Each pole of a switch has a rotor, turned by the metal or plastic spline of its left-hand neighbour. This cap closes the rotor's left end, takes the drive and runs in the housing. Distances are to the left of the pole's centre.

- Rotor: ends at 12.2 in two bosses, 9.8 mm across, 11.3 mm either side of the axis. They may be shaped to hold the cap.
- A pair of live contact blades crosses at right angles to the bosses. Its outer face is at 10.5; the cap must keep it from spreading there. A live spring clip stands out to 11.7 over the middle 14 mm of its length.
- Housing wall: 15.5 to 17.5, bore 26.3 mm. Ribs on its inside, from 12.5 on, leave a circle of 34 mm free round the axis.
- Spline: enters to 13.7. Eight teeth, 20.6 mm over the tips, 16 mm root, 3.6 mm wide, but one opposite pair 2.4 mm, at 32° from the boss line (anticlockwise from the right). It must fit in step only.
- 21 Nm if forced. Insulates 690 V, close to arcs.
- 80,000 a year.

The cap insulates, bears and drives, next to arcs, so it is moulded in flame-retardant glass-filled PBT. It parts at its flange, with the socket on the core.

The socket copies the spline with 0.2 mm of play, narrow pair included, so it goes on only in step. With that play, and the cap's end 0.1 mm inside the housing's face, each tooth bears over 2.1 × 3.7 mm. If all eight teeth share 21 Nm, they bear at 21,000 / 9.25 / (8 × 2.1 × 3.7) = 37 MPa. The socket ends in a closed floor 1.3 mm thick, which keeps the neighbour's spline from the blades.

Two pegs, 6.66 mm thick and 7 long, press into the bosses and carry the torque across: 930 N each, about 29 MPa in shear. Each has a 2 mm core, to thin the section.

The journal is 26 mm across, with a 33 mm flange behind it that stays inside the wall. Two ledges reach to 0.15 mm from the blades. They sit only 9.5 to 12.5 mm from the axis, which keeps the surface path to the spline long.

The part in OpenSCAD (millimetres):

```openscad
/* Socket cap. */

$fn = 96;

DRAFT = 0.5;
PITCH = 35;
ON = 90;
FREE_PLAY = 46;  // the switch's drive turns so far before the rotor follows
STROKE = ON - FREE_PLAY;
BRIDGE_OFF = 26 - STROKE;  // slope of the rotor's right-hand blades, and so of this cap's boss line, in OFF
SPLINE_OFF = 14;  // slope of the spline's narrow teeth in OFF
WALL = 2;
HUB_R = 13;
SPLINE_TIP = 10.3;
SPLINE_ROOT = 8;
SPLINE_W = 3.6;
MASTER_W = 2.4;
SPLINES = 8;
SPLINE_LONG = 3.8;
HALF = PITCH / 2;
BAR_T = 3;
CONTACT_X = 6.5;
BLADE_T = 2.5;
LEDGE_GAP = BAR_T / 2 + BLADE_T + 0.15;
LEDGE_W = 5;
SOCKET_LEDGE = [9.5, 12.5];
CAP_R = 16.5;
CAP_FACE = 12.2;
PEG_AT = 11.3;
PEG_D = 6.6;
PEG_LONG = 7;
PEG_CORE = 2;
PEG_CHAMFER = 0.4;
eps = 0.01;

// Round prism on z = 0; it narrows on the way up by the draft.
module drafted_cylinder(h, r, draft = DRAFT) {
    cylinder(h = h, r1 = r, r2 = r - h * tan(draft));
}

// The left-hand neighbour's spline. One pair of teeth is narrower, so that the cap goes on only in step.
module spline(h, turn, play = 0, master = MASTER_W) {
    intersection() {
        for (n = [0 : SPLINES / 2 - 1]) {
            w = (n > 0 ? SPLINE_W : master) + play;
            rotate(turn + n * 360 / SPLINES)
                linear_extrude(height = h, scale = [1, 1 - 2 * h * tan(DRAFT) / w])
                    square([3 * SPLINE_TIP, w], center = true);
        }
        drafted_cylinder(h, SPLINE_TIP + play);
    }
    drafted_cylinder(h, SPLINE_ROOT + play);
}

module peg() {
    r = PEG_D / 2 + 0.03;
    tip = r - PEG_LONG * tan(DRAFT);
    difference() {
        rotate_extrude()
            polygon([
                [0, -eps],
                [r, -eps],
                [r, 0],
                [tip + PEG_CHAMFER * sin(DRAFT), PEG_LONG - PEG_CHAMFER * cos(DRAFT)],
                [tip - PEG_CHAMFER, PEG_LONG],
                [0, PEG_LONG]
            ]);
        // core, narrowing from the tip down
        translate([0, 0, PEG_LONG + eps])
            mirror([0, 0, 1])
                drafted_cylinder(PEG_LONG + eps, PEG_CORE / 2 + eps * tan(2 * DRAFT), 2 * DRAFT);
    }
}

// Journal, flange, ledges and pegs.
module rotor_cap(ledge) {
    flange_end = HALF - WALL - 0.2;
    translate([0, 0, -CAP_FACE])
        mirror([0, 0, 1])
            drafted_cylinder(flange_end - CAP_FACE, CAP_R);
    translate([0, 0, -(HALF - 0.1)])
        cylinder(h = HALF - 0.1 - flange_end + eps, r = HUB_R);
    for (a = [90, 270])
        rotate(a)
            translate([ledge[0], -LEDGE_W / 2, -CAP_FACE - eps])
                cube([ledge[1] - ledge[0], LEDGE_W, CAP_FACE - CONTACT_X - LEDGE_GAP + eps]);
    for (a = [0, 180])
        rotate(a)
            translate([PEG_AT, 0, -CAP_FACE])
                peg();
}

// The axis of the cap lies along x.
rotate([90, 0, 90])
    difference() {
        rotor_cap(SOCKET_LEDGE);
        translate([0, 0, -HALF])
            spline(SPLINE_LONG + 0.2, SPLINE_OFF - BRIDGE_OFF, 0.2);
    }
```
